At the front of an unmanned sprayer a safety scanner hangs head down between two steel arms, whose inner faces are 528 mm apart. This part spans them and holds it. The scanner weighs 1.2 kg and has a 110 mm square foot with two M6 threads 60 mm apart, in line across the machine. Its axis is 190 mm to one side of the middle. Its beam must keep a dip of 7° within a fraction of a degree while the machine shakes on rough ground, because one degree moves the beam by 44 mm at 2.5 m. 25 a year.

What matters is the angle, so the shelf has to be stiff and simple to set. It is a plain strap, 528 x 60 x 6 mm, laser-cut from S235 and welded between the arms at 7°. A flat piece has no bend whose angle could add its own error; the welding jig alone sets the dip.

The scanner sits near one arm, 74 mm from its face. Even at 5 g its 59 N gives a moment of about 3 N·m there, or 9 MPa in the 60 x 6 section, and the sag is a few hundredths of a millimetre.

Two 6.6 mm holes, 60 mm apart, take the scanner's screws from above. The strap is narrower than the scanner's foot, which is stiff enough to overhang it.

The model, in CadQuery:

```python
"""Carrier shelf. A strap between the arms. The scanner hangs under it; its origin lies on the scanner's axis, and y points to the nose. The model is upside down: z points down, and the scanner's foot bears on the face at z = 0."""

import cadquery as cq

CLEAR = {3: 3.2, 6: 6.6, 8: 9, 10: 11, 12: 13.5, 16: 17.5, 20: 20.5}
CARRIER_X = 270
CARRIER_T = 6
SCANNER_AT = (-190, -780, 540)
SHELF_BOLT = 30
SHELF_HALF = 30
SIDES = (-1, 1)

shelf = (
    cq.Workplane("XY")
    .moveTo(-SCANNER_AT[0], 0)
    .rect(2 * (CARRIER_X - CARRIER_T), 2 * SHELF_HALF)
    .pushPoints([(s * SHELF_BOLT, 0) for s in SIDES])
    .circle(CLEAR[6] / 2)
    .extrude(-CARRIER_T)
)

result = shelf
```
